- Two printed lengths of a drone's outer wing meet end to end, 560 mm from the centre line. This part lines them up and gives the glue an overlap.
- Wing at the joint: chord 226.5 mm, leading edge at x -18, chord line at z 84.75, 12 % thick, tapering outward. Both mouths have a rim 1.4 mm thick, and 3 mm of depth each for this part.
- Behind x -179 the wing is closed by a web.
- A 13.9 mm carbon spar passes at x -80, z 89. It must slide, because the shells grow more than it does.
- A servo lead passes at x -140, with a 10 x 5 mm plug already fitted.
- Load: 27 N of lift from the outboard length, mostly taken by the spar.
- Needed for both wings: 80 a year.

A butt joint between two thin skins has almost no glue area. A 6 mm plywood rib, half in each length, gives every skin a 3 mm lap and forces the two sections into line. Laser-cutting suits its curved outline, and one shape turned over serves both wings.

The wing tapers, so I cut the outline to the section at the rib's outboard face, the smaller one, less the rim and 0.15 mm for glue. It then enters both mouths. The rear is cut off straight at x -178.8, just ahead of the web.

The spar's hole is 14.2 mm, so the 13.9 mm tube slides. The gap of 0.15 mm all round is no wider than the rib's own glue line and would hold glue just as well, so the tube must go in only after the rib's glue has set. At x -140 a 12 mm hole passes the plug, whose diagonal is 11.2 mm. Five more holes of 10 to 13 mm take out wood along the middle, where it does little, and leave the glued edge whole.

CAD program (CadQuery, mm):

```python
"""Joining rib."""

import math
import cadquery as cq

GLUE = 0.15
FREE_FIT = 0.3
PLY = 6
ROOT_Y, CRANK_Y, CAP_Y = 88, 280, 840
SPLIT_Y = 560  # the outer wing is printed in two lengths
WING_ROWS = [(ROOT_Y, 27, -311, 84), (CRANK_Y, 4, -257, 84), (CAP_Y, -40, -232, 85.5)]  # y, leading edge, trailing edge, chord line
WING_FOIL = ((0.212, 0.255, 0.112, 0.136), (0.124, 0.081, 0.103, 0.047))  # shape weights above and below: 12 % thick, cambered
TRAILING_EDGE = 1.2  # two beads
SKIN = 0.9
RIM = 1.4
OUTER_WEBS = (-62, -179.7)
MAIN_SPAR = (-80, 89, 16)
SLIDE = 0.1
SERVO_PLUG = (-140, 88)


def ordinate(foil, side, t, chord):
    """Height of the upper (1) or lower (-1) face over the chord line, t of the chord from the nose."""
    a, b, c, d = foil[side < 0]
    shape = a * (1 - t) ** 3 + 3 * b * t * (1 - t) ** 2 + 3 * c * t * t * (1 - t) + d * t**3
    return side * (chord * math.sqrt(t) * (1 - t) * shape + t * TRAILING_EDGE / 2)


def foil_points(foil, lead, trail, z, wall):
    """Points (x, z) from the trailing edge over the nose and back, a wall inside the skin."""
    chord, end, points = lead - trail, 1, []
    height = lambda side, t: ordinate(foil, side, t, chord)
    while height(1, end) - height(-1, end) < 2 * wall + 1:
        end -= 0.002
    skip = 0.7  # the hollow's nose is blunter than the skin's
    for k in range(-12, 13):
        side, t = (1 if k < 0 else -1), end * ((abs(k) + skip) / (12 + skip)) ** 2
        slope = (height(side, t + 1e-6) - height(side, t)) / (1e-6 * chord)
        skin = wall + 0.4 * (1 - 2 * t) ** 10  # a little thicker at nose and tail
        inward = skin * side / math.hypot(1, slope)
        points.append((lead - t * chord - inward * slope, z + height(side, t) - inward) if k else (lead - 1.1 * skin, z + (height(1, 2 * t) + height(-1, 2 * t)) / 2))
    return points


def wing_row(y):
    a, b = WING_ROWS[:2] if y < CRANK_Y else WING_ROWS[1:]
    return [p + (q - p) * (y - a[0]) / (b[0] - a[0]) for p, q in zip(a[1:], b[1:])]


def wing_face(side, x, y):
    lead, trail, z = wing_row(y)
    return z + ordinate(WING_FOIL, side, (lead - x) / (lead - trail), lead - trail)


def wing_middle(x, y):
    return (wing_face(1, x, y) + wing_face(-1, x, y)) / 2


def rib_outline(y):
    """The wing's section inside the rim as a closed wire in the XY plane: x as on the aircraft, y its height."""
    points = [cq.Vector(x, z) for x, z in foil_points(WING_FOIL, *wing_row(y), wall=RIM + GLUE)]
    section = cq.Edge.makeSpline(points, parameters=list(range(len(points))))
    points = [section.positionAt(k / 2, mode="parameter").toTuple()[:2] for k in range(49)][::-1]
    outline = cq.Workplane("XY").moveTo(*points[0])
    for k in range(1, len(points) - 1, 2):
        outline = outline.threePointArc(points[k], points[k + 1])
    return outline.close()


def make_joining_rib():
    """Half in each printed length of the outer wing"""
    aft = cq.Workplane("XY").box(200, 300, 3 * PLY).translate((OUTER_WEBS[1] + SKIN - 100, 0, 0))
    rib = rib_outline(SPLIT_Y + PLY / 2).extrude(PLY).cut(aft)

    spar_hole = cq.Workplane("XY").center(*MAIN_SPAR[:2]).circle((MAIN_SPAR[2] - 2 - SLIDE + FREE_FIT) / 2).extrude(PLY)
    rib = rib.cut(spar_hole)
    for x, d in [(-45, 10), (-61, 12), (-102, 13), (-121, 13), (SERVO_PLUG[0], 12), (-158, 10)]:
        rib = rib.cut(cq.Workplane("XY").center(x, wing_middle(x, SPLIT_Y)).circle(d / 2).extrude(PLY))
    return rib


result = make_joining_rib()
```
